An ankle actuator needs a hard end to its travel. A sliding block must first squeeze a soft buffer and then meet metal. One such piece lies flat on the inside of each housing cheek; four a year.

Measured from the joint axis, x toward the motor, y toward the guide:

- The block's face must stop at x = 56.6. It reaches up to y = 57 and covers the space from 0.5 to 5 mm off the cheek.
- Buffer: 12 long, 5 thick, y 30 to 52, to be squeezed by 3 mm.
- Cheek: 4.5 mm holes at x -12, y 27 and 47, for M4 screws from outside with 5 mm left to grip.
- A cover's peg must come to rest against an edge at y = 19.
- Room: open mouth at x = -22, roof at y = 61, 5 mm thick at most.
- Force: 1.4 kN held, 3 kN in an impact.

Everything this piece does lies in its outline, so it is a flat 5 mm plate, cut by laser and then drilled and tapped M4 in a jig.

The buffer sits against an edge at x = 47.6. Above it a horn runs on for 9 mm to x = 56.6. The 12 mm buffer therefore stands 3 mm proud, and the horn ends its squeeze there. Travel is set by one cut length.

The horn is 4.5 mm high and the block overlaps it by 3.5. Held at full thrust, the contact sees 1,400 / (3.5 x 4.5) = 89 MPa. That would be close for soft aluminium sheet but is easy for 7075.

The lower edge runs straight at y = 19, and so serves as the peg's stop too. The two screws near the mouth take the impact in shear. The buffer pushes at y = 41, so the screw at y = 47 gets 3 x 14 / 20 = 2.1 kN. Outer corners are rounded by 1 mm, except the horn's lower one, which stays sharp to keep its full face.

The model, in CadQuery:

```python
"""Ankle stop plate."""

import math
import cadquery as cq

ANKLE_NEUTRAL = 50  # the ankle actuator's angle when the shank is square to the sole
TRAVEL, HIP_PAST_STRAIGHT, KNEE_TRAVEL, ANKLE_TRAVEL = 130, 8, 120, 30
SWING = {"hip": (-HIP_PAST_STRAIGHT, TRAVEL - HIP_PAST_STRAIGHT), "knee": (0, KNEE_TRAVEL), "ankle": (ANKLE_NEUTRAL - ANKLE_TRAVEL, ANKLE_NEUTRAL + ANKLE_TRAVEL)}
STOP_SCREWS = [(-12, 27), (-12, 47)]
SCREW_AXIS, CRANK_RADIUS, CRANK_START, LINK_LENGTH = 42, 40, 50, 95
STOP_T = 5
STOP_FRONT = -18
STOP_LOW = 19
STOP_HORN = (53.5, 58)
BUFFER_LENGTH = 12
BUFFER_STROKE = 3
BLOCK_NOSE = -12
BLOCK_FACE = 24


def polar(radius, angle):
    return radius * math.cos(math.radians(angle)), radius * math.sin(math.radians(angle))


def linkage(angle):
    """How far along x the link's pins in the sliding block lie from the joint, and the link's slope."""
    x, y = polar(CRANK_RADIUS, CRANK_START + angle)
    slope = math.asin((SCREW_AXIS - y) / LINK_LENGTH)
    return x + LINK_LENGTH * math.cos(slope), math.degrees(slope)


def stop_faces(joint):
    """Where the sliding block must stop: its face toward the motor at the start of this joint's swing, and its face toward the joint, which meets this plate's horn, at the end."""
    start, end = (linkage(angle)[0] for angle in SWING[joint])
    return math.ceil(10 * (start + BLOCK_FACE)) / 10, math.floor(10 * (end + BLOCK_NOSE)) / 10


HORN_LENGTH = BUFFER_LENGTH - BUFFER_STROKE


def stop_plate(heel, low, tip, screws):
    """From its heel to the seat of its buffer, with the horn beside the buffer"""
    seat = tip - math.copysign(HORN_LENGTH, tip - heel)
    sharp = cq.Vector(tip, STOP_HORN[0], STOP_T / 2)
    return (
        cq.Workplane("XY")
        .polyline([(heel, low), (seat, low), (seat, STOP_HORN[0]), (tip, STOP_HORN[0]), (tip, STOP_HORN[1]), (heel, STOP_HORN[1])])
        .close()
        .extrude(STOP_T)
        .edges("|Z")
        .filter(lambda e: (e.Center() - sharp).Length > 0.01)
        .fillet(1)
        .faces(">Z")
        .workplane(origin=(0, 0, STOP_T))
        .pushPoints(screws)
        .hole(4)
    )


joint = "ankle"

result = stop_plate(STOP_FRONT, STOP_LOW, stop_faces(joint)[1], STOP_SCREWS)
```
